Please design the impeller for a two-stage side channel blower. Each machine has two, so we need 6,000 a year.

It spins at 2,900 rpm, anticlockwise seen from the front, and throws air into a ring channel 56 mm wide at radius 150. The channel is open on both sides of the wheel and closed for 30°, where only the blades keep the pressure from leaking back.

Measured from the wheel's middle plane, the housing's sealing faces lie 25.4 mm behind and 25.5 mm in front, from radius 116.5 outward. Its bore is 324.8 mm. Leave 0.4 mm at the back and rim, 0.5 mm in front. Between radii 50 and 112 the housing walls come in to 6 mm from the middle.

The shaft is 32 mm, with a 10 mm wide key standing 3 mm proud over 15 mm of straight flank. The hub is clamped at ±15 mm. Torque is 18 N m at full load and may reach three times that while the motor starts; the air is dry and the housing may reach 110 °C.

The gaps set the outside: 324 mm across and 50 mm wide, turned after casting. A wheel with this many thin blades is a die casting, here in A380.

There are 52 blades on each side, so the closed 30° always holds at least four. They curve forward at the tip and thin from about 4 mm at the middle to 2.7 mm at the edge, which is the draft that frees them from the die. A thin ridge divides the two sets, and the die parts on it.

Inside the blades, a ring about 3.5 mm thick runs the full width. Its edges face the housing's sealing faces and keep air in the channel. The web is 5 to 6.4 mm thick, because the walls leave only 12 mm there.

If one key took all the torque of a start, 54 N m, its flank would carry 54 / 0.016 = 3,380 N on 3 × 15 mm, or 75 MPa. A380 bears that, as it yields at about 160 MPa. The keyway is broached and the wheel balanced.

CAD program (FreeCAD, mm):

```python
"""Impeller."""

import math

import FreeCAD as App
import Part
from FreeCAD import Vector

DRAFT = 1.5
STOCK = 0.6
IMPELLER_R = 162
IMPELLER_HALF = 25
HUB_HALF = 15
BLADES = 52
SEAT_D = 32
KEY = (10, 8, 25)

Z = Vector(0, 0, 1)


def outline(points):
    """A face through (x, z) corners; a third number rounds that corner."""
    corners = [Vector(p[0], 0, p[1]) for p in points]
    edges, ends = [], []
    for i, p in enumerate(points):
        corner = corners[i]
        if len(p) > 2:
            back = (corners[i - 1] - corner).normalize()
            ahead = (corners[(i + 1) % len(corners)] - corner).normalize()
            middle = (back + ahead).normalize()
            half = back.getAngle(ahead) / 2
            start = corner + back * (p[2] / math.tan(half))
            end = corner + ahead * (p[2] / math.tan(half))
            edges.append(Part.Arc(start, corner + middle * (p[2] / math.sin(half) - p[2]), end).toShape())
            ends.append((start, end))
        else:
            ends.append((corner, corner))
    for i in range(len(ends)):
        edges.append(Part.LineSegment(ends[i - 1][1], ends[i][0]).toShape())
    return Part.Face(Part.Wire(Part.sortEdges(edges)[0]))


def turned(points):
    return outline(points).revolve(Vector(0, 0, 0), Z, 360)


def flank(start, end, radius, height, angle):
    """A cone standing on the arc from start to end, with its axis to the left of the chord."""
    chord = end - start
    reach = math.sqrt(radius**2 - (chord.Length / 2) ** 2)
    centre = (start + end) * 0.5 + Vector(-chord.y, chord.x, 0) * (reach / chord.Length)
    return Part.makeCone(radius, radius - height * math.tan(math.radians(angle)), height, centre)


def impeller_casting():
    face, hub = IMPELLER_HALF + STOCK, HUB_HALF + STOCK
    # curved forward at the tip
    back = flank(Vector(120, -2, 0), Vector(IMPELLER_R + 1.2, 6, 0), 125, face, DRAFT)
    front = flank(Vector(120, 2, 0), Vector(IMPELLER_R + 1, 10.2, 0), 121, face, -DRAFT)
    # the ends lie within the ring's wall and beyond the turned diameter
    blade = Part.makeBox(45, 30, face, Vector(120, -10, 0)).common(back).cut(front)

    disc = turned([(SEAT_D / 2 - 0.65, 0), (SEAT_D / 2 - 0.3, hub), (22.7, hub), (23, 3.2, 1), (118.8, 2.5, 1), (119.2, face), (122.5, face),
                   (122.9, 1.5, 7.5), (148, 1), (148.1, 0)])  # a small root radius keeps the ring thin
    # the seam of the turned faces runs inside the first blade
    disc = disc.rotated(Vector(0, 0, 0), Z, 2.59)
    blades = [blade.rotated(Vector(0, 0, 0), Z, 2 + i * 360 / BLADES) for i in range(BLADES)]
    half = disc.multiFuse(blades)
    return half.fuse(half.mirror(Vector(0, 0, 0), Z))


p = impeller_casting()
p = p.common(Part.makeCylinder(IMPELLER_R, 2 * IMPELLER_HALF, Vector(0, 0, -IMPELLER_HALF)))
p = p.cut(turned([(0, -20), (28, -20), (28, -HUB_HALF), (SEAT_D / 2, -HUB_HALF), (SEAT_D / 2, HUB_HALF), (28, HUB_HALF), (28, 20), (0, 20)]))
p = p.cut(Part.makeBox(SEAT_D / 2 + 3.3, KEY[0], 40, Vector(0, -KEY[0] / 2, -20)))

result = p.removeSplitter()
Part.show(result)
```
